A rack switch takes its mains through a flanged C14 inlet that must stay fixed to the floor when the cover comes off. This part holds the inlet. Datum: the inlet's axis, at the rear plane of the cover's front sheet; y runs rearward.

- The inlet's body, 28.2 wide and 20.2 high, passes rearward through the part. Its flange seats at y = 0, facing forward.
- Two M3 x 8 screws enter from the front at x = ±20; the flange is 3.5 mm thick.
- The steel floor lies 22.1 mm below the axis.
- Free room: x ±38, up to 18 mm above the axis, and back to y = 55; more than 15 mm below the axis, only from y = 3.
- Plugging and unplugging load the inlet with 60 N along y.
- The part also belongs to the earth path between inlet and floor.
- Dry indoor air, up to about 55 °C.
- 20,000 a year.

The 60 N acts 22 mm above the floor, so the part needs depth along y where it is fixed. I fold it from 1.2 mm galvanised steel: a face, two side legs 34 mm long, and inward feet that are spot welded to the floor. The legs take the push in their own plane, and the welds carry earth.

The face has a 28.6 x 20.6 opening, 0.2 mm clear of the body all round. Beside it, two drawn and tapped collars give 2.3 mm of M3 thread, where the bare sheet would give 1.2.

The face narrows to a neck 10.6 high before it turns into the legs. With 30 N at each screw and 8.9 mm to the leg, the face sees at most 267 N·mm. That is 105 MPa in the neck and 126 MPa in the two 4.4 mm strips above and below the opening, which mild steel carries. The outline is pierced and blanked in a progressive die, which forms the feet first, then the legs.

The model, in CadQuery:

```python
"""Inlet bracket. Holds the inlet behind the cover's window, so that no lead crosses to the cover. z = 0 is the inlet's axis."""

import cadquery as cq

TRAY_T = 1.2
TRAY_R = 1
INLET_Z = 23.3
INLET_SCREWS = 40
BRACKET_W, BRACKET_NECK, BRACKET_SHOULDER, BRACKET_HEAD, INLET_HOLE = 59, 10.6, 24, (16.5, 14.7), (28.6, 20.6)
BRACKET_LEG_Y, BRACKET_FOOT = (6, 40), 14
COLLAR_H = 1.1


def collars(t, d=3, height=COLLAR_H):
    """The extruded collars in sheet t thick, and the holes to tap in them."""
    screws = cq.Workplane("XZ").rarray(INLET_SCREWS, 1, 2, 1)
    return screws.circle((d + t) / 2).extrude(-(t + height)), screws.circle(d / 2).extrude(-(t + height))


BRACKET_FACE = [(i * x, k * z) for i, k in ((1, 1), (-1, 1), (-1, -1), (1, -1))
                for x, z in [(BRACKET_SHOULDER, BRACKET_NECK / 2), BRACKET_HEAD][::i * k]]

half, mid, floor = (BRACKET_W - TRAY_T) / 2, TRAY_T / 2, 1.5 * TRAY_T - INLET_Z

# neck, bent back at both ends
inside = (
    cq.Workplane("XY", origin=(0, TRAY_T, 0))
    .box(BRACKET_W - 2 * TRAY_T, BRACKET_LEG_Y[0] - TRAY_T, BRACKET_NECK, centered=(True, False, True))
    .edges("|Z and <Y").fillet(TRAY_R)
)
neck = (
    cq.Workplane("XY")
    .box(BRACKET_W, BRACKET_LEG_Y[0], BRACKET_NECK, centered=(True, False, True))
    .edges("|Z and <Y").fillet(TRAY_R + TRAY_T)
    .cut(inside)
)

face = cq.Workplane("XZ").polyline(BRACKET_FACE).close().extrude(-TRAY_T)

# legs and feet
leg = (
    cq.Workplane("XZ", origin=(0, BRACKET_LEG_Y[0], 0))
    .moveTo(half + mid, BRACKET_NECK / 2)
    .lineTo(half + mid, floor - mid)
    .lineTo(half - BRACKET_FOOT, floor - mid)
    .lineTo(half - BRACKET_FOOT, floor + mid)
    .lineTo(half - mid, floor + mid)
    .lineTo(half - mid, BRACKET_NECK / 2)
    .close()
    .extrude(BRACKET_LEG_Y[0] - BRACKET_LEG_Y[1])
    .edges(cq.selectors.NearestToPointSelector((half - mid, sum(BRACKET_LEG_Y) / 2, floor + mid)))
    .fillet(TRAY_R)
    .edges("|Y and >X and <Z").fillet(TRAY_R + TRAY_T)
)

window = cq.Workplane("XZ").rect(*INLET_HOLE).extrude(-TRAY_T)
collar, tapped = collars(TRAY_T)

result = (
    neck.union(face)
    .union(leg)
    .union(leg.mirror("YZ"))
    .cut(window)
    .union(collar)
    .cut(tapped)
)
```
